Behind a painting robot's elbow lie a belt drive and the wrist's plugs, which need closing against solvent mist, with 20 mbar of air inside. From the drive shaft's axis, the flat seat runs 115 mm down, 64 mm up and 68 mm to each side. M5 threads, 10 mm deep, stand 101 mm down and 50 mm up, each 53 mm to both sides. A gasket closes to 0.85 mm. Inside, a 10 mm thick plate reaches 54 mm to each side, but only 33 mm beside the lower threads and 38 mm beside the upper ones. Two pulleys, up to 61 mm across, one on the axis and one up to 71 mm below it, stand 30 mm off the seat. Leads between the axis and 42 mm above it loop 67 mm out. Yearly need: 300.

Depth is needed only at the upper end, where the leads turn back. I make a leaning dome: 78 mm high over the leads, sloping down toward the lower pulley. It is sand cast in A356 with 5 mm walls, drawn off its rim, and the rim is faced.

The foot is 178 × 134 mm. Inside it is 73 mm deep, which leaves about 7 mm over the leads. The slope starts slowly, so the lower pulley keeps 3.5 mm with its belt at the tightest. This is the closest place and needs checking on the first castings.

The four screws stand at the corners. Each corner is notched down to a ledge 14 mm above the rim and spot faced to 12 mm, so M5 × 20 screws reach 7 mm into their threads. Ribs inside the notches keep the wall closed round them.

The model, in CadQuery:

```python
"""Elbow rear cover. Its rim lies on z = 0, and z points away from the seat; x points up, and the drive shaft's axis is at x = 175, y = 0."""

import math
import cadquery as cq

DRAFT = 1.3  # of all sand castings
STOCK = 2.5  # machining stock on cast faces
CLEAR = {3: 3.4, 4: 4.5, 5: 5.5, 6: 6.6, 8: 9, 10: 11, 12: 13.5, 16: 18}


def lean(height):
    return height * math.tan(math.radians(DRAFT))


def rounded(x0, x1, y0, y1, radius, z):
    """A rectangular wire with rounded corners at height z."""
    r, m = radius, radius * (1 - math.sqrt(0.5))
    return (
        cq.Workplane("XY", origin=(0, 0, z))
        .moveTo(x0, y0 + r)
        .threePointArc((x0 + m, y0 + m), (x0 + r, y0))
        .lineTo(x1 - r, y0)
        .threePointArc((x1 - m, y0 + m), (x1, y0 + r))
        .lineTo(x1, y1 - r)
        .threePointArc((x1 - m, y1 - m), (x1 - r, y1))
        .lineTo(x0 + r, y1)
        .threePointArc((x0 + m, y1 - m), (x0, y1 - r))
        .close()
        .val()
    )


COVER_WALL = 5
ELBOW_CAP_POINTS = [(x, y) for x in (74, 225) for y in (-53, 53)]
ELBOW_CAP_FOOT, ELBOW_CAP_TOP, ELBOW_CAP_HEIGHT = (61, 239, -67, 67), (165, 226, -52, 52), 78
ELBOW_CAP_RADIUS = 14
ELBOW_CAP_DOME = {"steps": 10, "fullness": 3.5}  # leaves 3.5 mm to the pulley with the belt at its tightest
ELBOW_CAP_LEDGE = 14  # each corner is notched down to here for its screw


def domed(height, start, wall=0, steps=8, fullness=4):
    """A skin lofted from the foot to the top: upright at its foot, rounding over into a flat top."""
    wires = []
    for k in range(steps + 1):
        z = height * math.sin(math.radians(80 * k / steps)) / math.sin(math.radians(80))
        closing = 0.05 * k / steps + 0.95 * (k / steps) ** fullness
        inset = lean(z) + wall
        x0, x1, y0, y1 = (a + (b - a) * closing for a, b in zip(ELBOW_CAP_FOOT, ELBOW_CAP_TOP))
        wires.append(rounded(x0 + inset, x1 - inset, y0 + inset, y1 - inset, ELBOW_CAP_RADIUS - inset, start + z))
    return cq.Workplane(obj=cq.Solid.makeLoft(wires))


def elbow_cap_corners(inward, depth):
    """A drafted block at each corner that takes in its screw, from the top of the cap down."""
    middle = (ELBOW_CAP_FOOT[0] + ELBOW_CAP_FOOT[1]) / 2
    shift = (30 - inward) / 2
    centres = [(x + math.copysign(shift, x - middle), y + math.copysign(shift, y)) for x, y in ELBOW_CAP_POINTS]
    outlines = (
        cq.Sketch()
        .push(centres)
        .rect(30 + inward, 30 + inward)
        .reset()
        .vertices()
        .fillet(inward - 1)
    )
    top = cq.Plane((0, 0, ELBOW_CAP_HEIGHT), (1, 0, 0), (0, 0, -1))
    return cq.Workplane(top).placeSketch(outlines).extrude(depth, taper=DRAFT)


room = domed(
    ELBOW_CAP_HEIGHT - COVER_WALL + STOCK + 1, -STOCK - 1, COVER_WALL, **ELBOW_CAP_DOME
).cut(elbow_cap_corners(13, ELBOW_CAP_HEIGHT + STOCK + 2))

blank = (
    domed(ELBOW_CAP_HEIGHT + STOCK, -STOCK, **ELBOW_CAP_DOME)
    .cut(room)
    .cut(elbow_cap_corners(8, ELBOW_CAP_HEIGHT - ELBOW_CAP_LEDGE))
)

# the rim is machined to z = 0
stock = cq.Workplane("XY").box(600, 300, 10).translate((0, 0, -5))
piece = blank.cut(stock)

result = (
    piece.copyWorkplane(cq.Workplane("XY", origin=(0, 0, ELBOW_CAP_LEDGE)))
    .pushPoints(ELBOW_CAP_POINTS)
    .cboreHole(CLEAR[5], 10, 2, ELBOW_CAP_LEDGE)
)
```
